Ten 0.8 mm finger lines cross an 8 mm gap between a fixed guide and this part, which holds five springs that take slack out of the opening lines and starts the lines' liners, 2 mm outside and 1 mm inside. In x, y from the arm's axis, opening lines lie at (±27.8, 16), (±23.5, 19.9) and (10, 19.9), closing lines at (±31.2, 16), (±27, 19.9) and (−10, 19.9). The guide has bosses with screw pilots at (±12.4, 8), and sockets 3.6 mm wide and 1.8 mm deep opposite the springs' lower ends at (0.4, −6.6), (±13.9, −6.6) and (±18.2, −10.5). Each spring pulls about 4 N as fitted and 5.4 N when its line is taut, which stretches it 3.5 mm more at 0.4 N/mm, a motor lead passes at (−6.5, −2), a circuit board must lift out past the far face with its edge 1 mm off it, and yearly need is 50.

Each spring needs an anchor in the gap, and each liner a firm end just beyond it. One 5 mm plate gives both. I print it solid in ABS, liner face down and pegs up, so the line holes stand upright.

- **Pegs:** 3 mm thick and 9.5 mm long, they cross the gap and enter the guide's sockets by 1.5 mm, so no spring can slip off. The fit is loose, because the two screws place the plate. With 5.4 N at mid gap, a peg's root sees 5.4 × 4/2.65 = 8 MPa. Printed upright, it bends across its layers, where ABS breaks at some 15 to 20 MPa, so about half of its strength is used.
- **Line holes:** a 1.5 mm eye passes the line but stops the 2 mm liner, which sits in a 2.4 mm bore, 3 mm deep. The eye's mouth is rounded, since the springs draw the opening lines aside there.
- **Clearances:** an open notch lets the motor lead be laid in from the edge. The screw heads, 2.4 mm high, are sunk 2 mm and stand 0.4 mm proud, so the board passes 0.6 mm over them.

The part in CadQuery (millimetres):

```python
"""Tensioner. A second guide, close behind the first. In the gap a spring draws each opening tendon into a V, which takes up 13 mm of line
before the coils close; the springs' pegs reach into the front guide, so that none can come off. The liners start in its other face."""

import math
import cadquery as cq

CLEAR = 3.3
TENDON_D = 0.8
LINER_BORE = 2.4
LINER_SEAT = 4
EYE_D = 1.5
SMALL_LIP = (1.5, 50)
SERVO_TABS = 53.6
HORN_Z = 47.6
SERVO_Y = -23.5
REAR_X, REAR_Z, FRONT_X, FRONT_Z = 15, 49.8, 20.6, 104.3
BED_END = FRONT_Z + SERVO_TABS / 2
GROOVE_Z = HORN_Z - 4.2
UPPER_Y, LOWER_Y = SERVO_Y + GROOVE_Z, 16  # the two levels at which tendons run
LOWER_HOLES_X, UPPER_HOLES_X, CENTRE_HOLE_X = (27.8, 31.2), (23.5, 27), 10
GUIDE_T = 4.4
TENSIONER_GAP, TENSIONER_T, TENSIONER_SEAT, TENSIONER_SCREW, HOOK_D = 8, 5, 3, (12.4, 8), 3
TENSIONER_Z = BED_END + GUIDE_T + TENSIONER_GAP
SPRING_D, SPRING_WIRE, SPRING_LEAN = 4.8, 0.5, 20
SPRING_BODY = 18.5
SPRING_DIP = 3.5
SPRING_LOOP = (SPRING_D - SPRING_WIRE) / 2
SPRING_SPAN = SPRING_BODY + 2 * SPRING_LOOP


def fairlead(d, depth, mouth, liner_d, liner_depth, liner_mouth):
    """A hole for a tendon, up from the origin: belled out at its mouth by a lip of a radius and an angle, with a liner's seat at its far end."""
    radius, angle = mouth
    rise = polar(radius, angle)[1]
    start, middle, end = [(d / 2 + radius - u, rise - w) for u, w in (polar(radius, a) for a in (angle, angle / 2, 0))]
    return (
        cq.Workplane("XZ")
        .lineTo(*start)
        .threePointArc(middle, end)
        .lineTo(d / 2, depth - liner_depth)
        .lineTo(liner_d / 2, depth - liner_depth)
        .lineTo(liner_d / 2, depth - liner_mouth)
        .lineTo(liner_d / 2 + liner_mouth, depth)
        .lineTo(0, depth)
        .close()
        .revolve(360, (0, 0), (0, 1))
    )


def polar(r, degrees):
    return r * math.cos(math.radians(degrees)), r * math.sin(math.radians(degrees))


BAY = {"little": (-REAR_X, REAR_Z), "ring": (-FRONT_X, FRONT_Z), "middle": (0, FRONT_Z), "index": (FRONT_X, FRONT_Z), "thumb": (REAR_X, REAR_Z)}
TENDONS = [(digit, side) for digit in BAY for side in (-1, 1)]  # side 1 closes the digit and -1 opens it


def guide_hole(digit, side):
    x, row = BAY[digit]
    if x == 0:
        return -side * CENTRE_HOLE_X, UPPER_Y
    return (math.copysign(LOWER_HOLES_X[side > 0], x), LOWER_Y) if row == REAR_Z else (math.copysign(UPPER_HOLES_X[side > 0], x), UPPER_Y)


def hook(digit):
    """The middle of the peg that holds a spring's lower loop; the opening tendon runs through the upper one."""
    x, y = guide_hole(digit, -1)
    reach = SPRING_SPAN + SPRING_LOOP - (SPRING_WIRE + TENDON_D) / 2 + SPRING_DIP
    dx, dy = polar(reach + SPRING_LOOP - (SPRING_WIRE + HOOK_D) / 2, 90 - math.copysign(SPRING_LEAN, x))
    return x - dx, y - dy


HOOKS = [hook(digit) for digit in BAY]
GUIDE_SIDE = [(19, -15.5), (28, 4), (33.6, 13), (33.6, 17.5), (29.3, 22.8)]
GUIDE_OUTLINE = GUIDE_SIDE + [(-x, y) for x, y in GUIDE_SIDE[::-1]]
GUIDE_WINDOW = [(-6.5, 4), (6.5, 4), (6.5, 16), (-6.5, 16)]

top = TENSIONER_Z + TENSIONER_T
base = cq.Workplane("XY", origin=(0, 0, TENSIONER_Z))
plate = base.polyline(GUIDE_OUTLINE).close().polyline(GUIDE_WINDOW).close().extrude(TENSIONER_T)

# open notch for the middle servo's lead
notch = cq.Workplane("XY", origin=(-9.5, -20, TENSIONER_Z)).box(6, 20, TENSIONER_T, centered=False)
plate = plate.cut(notch)

pegs = base.pushPoints(HOOKS).circle(HOOK_D / 2).extrude(-(TENSIONER_GAP + 1.5))
plate = plate.union(pegs).faces("<Z").edges().chamfer(0.3)

# the board lifts out past the sunk heads
plate = (
    plate.copyWorkplane(cq.Workplane("XY", origin=(0, 0, top)))
    .pushPoints([(side * TENSIONER_SCREW[0], TENSIONER_SCREW[1]) for side in (-1, 1)])
    .cboreHole(CLEAR, 6, TENSIONER_T - TENSIONER_SEAT)
)

eye = fairlead(EYE_D, TENSIONER_T, SMALL_LIP, LINER_BORE, LINER_SEAT - 1, 0.25)
for tendon in TENDONS:
    plate = plate.cut(eye.translate((*guide_hole(*tendon), TENSIONER_Z)))

result = plate
```
